On the ground a thin spun cap protects the docking arm's test connector. It is taken off before flight, so its clamps should come away with it and not get lost.

The cap has a flat flange 2 mm thick, which runs from 58 to 91 mm from its axis; inside that the wall bends upward. Three clamps press the flange down at a radius of 75 mm. Each is held by an M6 x 30 cap screw with a washer 18 mm across and 1.6 thick. The screw goes into a threaded seat right under the flange, 6 mm thick and with 2 mm of free room below it. The flange also has two countersunk holes for M3 x 8 screws from below, 14 mm either side of each M6 screw, across the radius.

Handling is the only load. Three are needed a year.

The clamp must spread one screw's force over a 2 mm flange and stay with the cap. A plain block does both. It is milled from 6061-T6 bar.

It is 42 mm long across the radius, so it covers both M3 screws and presses on a broad strip of the flange. It is 20 mm wide and so lies between radii of 65 mm and, at its outer corners, 87 mm: clear of the bend, inside the rim, and wide enough for the 18 mm washer. The corners are rounded to 3 mm for the hands.

The height follows from the M6 x 30 screw. With 20 mm of block, 1.6 of washer and 2 of flange, 6.4 mm of screw remain. They use all 6 mm of the seat's thread, and the tip ends within the free room below.

The middle hole is 6.6 mm. Two M3 threads, 8 mm deep, take the screws that keep block and cap together.

CAD program (FreeCAD, mm):

```python
"""Cap clamp. The origin is on the M6 screw's axis, 75 from the cap's, at the flange's upper face; x runs along the cap's radius, z up."""

import FreeCAD as App
import Part
from FreeCAD import Vector

PITCH = {3: 0.5, 4: 0.7, 5: 0.8, 6: 1, 8: 1.25, 10: 1.5, 12: 1.75}  # ISO 261 coarse
CLEAR = {3: 3.4, 4: 4.5, 5: 5.5, 6: 6.6, 8: 9}  # ISO 273 medium
CLAMP_SIZE = (20, 42, 20)


def both(points):
    """The points and their mirror images across the x axis."""
    return [(x, side * y) for x, y in points for side in (1, -1)]


def level(z, points):
    """Places on a face at height z that looks up."""
    return [(Vector(x, y, z), Vector(0, 0, 1)) for x, y in points]


def under(z, points):
    """Places on a face at height z that looks down."""
    return [(Vector(x, y, z), Vector(0, 0, -1)) for x, y in points]


CLAMP_SCREW_Y = 14


def holes(shape, places, diameter, depth):
    for point, normal in places:
        shape = shape.cut(Part.makeCylinder(diameter / 2, depth, point, -normal))
    return shape


def tapped(shape, places, size, depth):
    """Blind tapped holes: the thread, and the tap drill beyond it."""
    shape = holes(shape, places, size, depth)
    return holes(shape, places, size - PITCH[size], depth + 2 * PITCH[size])


length, width, height = CLAMP_SIZE
clamp = Part.makeBox(length, width, height, Vector(-length / 2, -width / 2, 0))
upright = [e for e in clamp.Edges if abs(e.CenterOfMass.z - height / 2) < 1e-6]
clamp = clamp.makeFillet(3, upright)
clamp = holes(clamp, level(height, [(0, 0)]), CLEAR[6], height)
clamp = tapped(clamp, under(0, both([(0, CLAMP_SCREW_Y)])), 3, 8)

result = clamp
Part.show(result)
```
